At the rear of a cabinet's bottom board, the outer wall of a door groove is open so that two sliding doors can be fed in, and this part closes the opening. Measured from the middle of the rear edge at the board's upper face, the seat is 104 mm long, 12.4 mm front to back and 9 mm deep, and the groove beyond it is 7.2 mm wide and equally deep. The part must also stop the tail of each opening door 24 mm from the middle, against a slam of about 220 N. The board has holes for two M3 screws from below, 14 mm either side of the middle and 9.8 mm in from the rear edge. The upper face is seen from behind, and the part comes out whenever a door is repaired. A thousand are needed a year.

One piece can do both jobs: a bar that fills the seat and a lug that blocks the groove. I rout it from beech, 103.6 mm long and 9 mm thick, so it drops into the seat with 0.4 mm to spare and finishes flush.

The lug is 48 mm long, which puts its ends 24 mm from the middle. It stops 0.4 mm short of the groove's inner wall. The corners where it joins the bar have a 3 mm radius, which a router cutter can leave.

Screws driven straight into wood would wear their holes with repeated removal, so the underside takes two M3 brass inserts. Their bores are 4.2 mm wide and 6.5 mm deep with flat bottoms, and leave 2.5 mm of sound wood under the visible face. A 220 N slam shared by two inserts of 5.5 × 6 mm bears on the wood at about 3.3 MPa. The outside is painted black.

CAD program (CadQuery, mm):

```python
"""Lower access strip."""

import cadquery as cq

DEPTH = 450
END_R = DEPTH / 2
TRACK_R, TRACK_W, TRACK_DEEP = 209, 7.2, 9
LIP = END_R - TRACK_R - TRACK_W / 2
ACCESS_L = 104
ACCESS_SCREW_X = 14
LUG_L, LUG_R = 48, 3  # lugs between the tails of the open doors
FIT = 0.4  # room for a sawn piece in a routed seat
INSERT_L = 6
INSERT_PILOT = 4.2
INSERT_DEEP = INSERT_L + 0.5
STRIP_HOLES = [(x, (LIP + TRACK_W) / 2) for x in (-ACCESS_SCREW_X, ACCESS_SCREW_X)]


def access_strip():
    """Closes the gap in the track's wall; its lug fills the groove and stops the open doors."""
    plan = cq.Workplane("XY", origin=(0, 0, -TRACK_DEEP))
    lug = plan.box(LUG_L, LIP + TRACK_W - FIT, TRACK_DEEP, centered=(True, False, False))
    return (
        plan.box(ACCESS_L - FIT, LIP, TRACK_DEEP, centered=(True, False, False))
        .union(lug)
        .edges("|Z and (not (<X or >X or >Y))")
        .fillet(LUG_R)
    )


holes = (
    cq.Workplane("XY", origin=(0, 0, -TRACK_DEEP))
    .pushPoints(STRIP_HOLES)
    .circle(INSERT_PILOT / 2)
    .extrude(INSERT_DEEP)
)

result = access_strip().cut(holes)
```
